- Lower half of a clamp on a drone's arm tube, which also carries the hinge of a folding leg.
- Datum: the 16 mm tube's axis at the clamp's middle; x runs outward along the tube, z up.
- It rests on a plate whose top is at z = -11 and whose rim is at x = 4. Plate thickness: 1.5 mm.
- Two M2.5 screws run vertically at 11 mm to each side. The upper half has a flat at z = 0.2.
- Hinge axis, across the tube: x = 8.5, z = -20. Its screw has a 3.97 mm shoulder, 25 mm long.
- The leg's head is 19.1 mm wide at the hinge. It is pushed up from below, and a rubber ring on each side must be squeezed against a face 9.8 mm from the centre.
- A hard landing loads the hinge with 108 N.
- Quantity: 6,000 a year.

The hinge lies below the plate and the clamp above it, so two lugs leave the clamp above the plate and reach down past its rim, 0.5 mm clear. Making clamp and lugs in one piece saves a bracket and its screws. It is milled from 6061-T6 aluminium.

The lugs' inner faces stand at 9.8 mm, where the rings need them, and the outer faces at 12.5 mm, which matches the 25 mm shoulder. Half the landing load acts 14.2 mm from each lug's 8 x 2.7 mm root: at most 54 x 14.2 / 28.8 = 27 MPa in bending.

The hinge hole is reamed through both lugs at once, to keep them in line. At the bottom each inner face opens by 0.6 mm over 1.5 mm, a ramp that squeezes the rubber ring as the leg goes in.

The clamp part is 5.5 mm thick and stops 0.2 mm below the tube's axis, so that the screws grip the tube.

The part in FreeCAD (millimetres):

```python
"""Hinge clamp. It lies flat on the plate."""

import math

import FreeCAD as App
import Part
from FreeCAD import Vector

M25_CLEAR = 2.7
LEAD_IN = 0.3
ARM_D = 16
PLATE_GAP = 22
CLAMP_L, CLAMP_PITCH, CLAMP_GAP = 28, 22, 0.4
ROOT_X, ROOT_T = (42, 94), 5.5
HINGE_X = 102.5
HINGE_Z = -20
HINGE_HOLE = 4
LUG_IN, LUG_OUT, LUG_W, LUG_TOP, LUG_END, LUG_END_R = 9.8, 12.5, 8, -3, -25.5, 2
LUG_LEAD = (0.6, 1.5)  # a ramp that squeezes the friction ring as the leg goes in
CLAMP_FACES = [(-CLAMP_GAP / 2, Vector(0, 0, -1)), (-PLATE_GAP / 2, Vector(0, 0, 1))]


def root_profile():
    """A lower clamp half, seen along its tube."""
    x, top, bottom = -ROOT_T / 2, -CLAMP_GAP / 2, -PLATE_GAP / 2
    mouth = math.sqrt((ARM_D / 2) ** 2 - top ** 2)
    corners = [(mouth, top), (CLAMP_L / 2, top), (CLAMP_L / 2, bottom),
               (-CLAMP_L / 2, bottom), (-CLAMP_L / 2, top), (-mouth, top)]
    points = [Vector(x, y, z) for y, z in corners]
    arc = Part.Arc(points[-1], Vector(x, 0, -ARM_D / 2), points[0]).toShape()
    return Part.Face(Part.Wire(Part.makePolygon(points).Edges + [arc]))


def lug_profile():
    """A hinge lug, seen along the hinge; it hangs down past the rim of the lower plate."""
    back, front = (HINGE_X - ROOT_X[1] + side * LUG_W / 2 for side in (-1, 1))
    corners = [(front, LUG_END + LUG_END_R), (front, LUG_TOP - LUG_W / 2), (front - LUG_W / 2, LUG_TOP), (ROOT_T / 2, LUG_TOP),
               (ROOT_T / 2, -PLATE_GAP / 2), (back, -PLATE_GAP / 2), (back, LUG_END + LUG_END_R)]
    points = [Vector(x, 0, z) for x, z in corners]
    end_back = Vector(back + LUG_END_R, 0, LUG_END)
    end_front = Vector(front - LUG_END_R, 0, LUG_END)
    inset = LUG_END_R * (1 - math.sqrt(0.5))
    end = [
        Part.Arc(points[-1], Vector(back + inset, 0, LUG_END + inset), end_back).toShape(),
        Part.LineSegment(end_back, end_front).toShape(),
        Part.Arc(end_front, Vector(front - inset, 0, LUG_END + inset), points[0]).toShape(),
    ]
    return Part.Face(Part.Wire(Part.makePolygon(points).Edges + end))


def lug_section():
    """The same lug, seen along the arm."""
    corners = [(LUG_IN + LUG_LEAD[0], LUG_END), (LUG_OUT, LUG_END), (LUG_OUT, LUG_TOP), (LUG_IN, LUG_TOP), (LUG_IN, LUG_END + LUG_LEAD[1])]
    points = [Vector(0, y, z) for y, z in corners]
    return Part.Face(Part.makePolygon(points + points[:1]))


def countersink(hole_d, point, direction):
    """A 90 degree lead-in for a hole."""
    radius = hole_d / 2 + LEAD_IN
    return Part.makeCone(radius, 0, radius, point, direction)


lug = lug_profile().extrude(Vector(0, LUG_OUT, 0))
lug = lug.common(lug_section().extrude(Vector(CLAMP_L, 0, 0)))
root = root_profile().extrude(Vector(ROOT_T, 0, 0))
clamp = root.multiFuse([lug, lug.mirror(Vector(0, 0, 0), Vector(0, 1, 0))]).removeSplitter()

for y in (-CLAMP_PITCH / 2, CLAMP_PITCH / 2):
    clamp = clamp.cut(Part.makeCylinder(M25_CLEAR / 2, PLATE_GAP, Vector(0, y, -PLATE_GAP)))
    for z, direction in CLAMP_FACES:
        clamp = clamp.cut(countersink(M25_CLEAR, Vector(0, y, z), direction))

hinge = Vector(HINGE_X - ROOT_X[1], -LUG_OUT, HINGE_Z)
clamp = clamp.cut(Part.makeCylinder(HINGE_HOLE / 2, 2 * LUG_OUT, hinge, Vector(0, 1, 0)))
clamp = clamp.cut(countersink(HINGE_HOLE, hinge, Vector(0, 1, 0)))

result = clamp
Part.show(result)
```
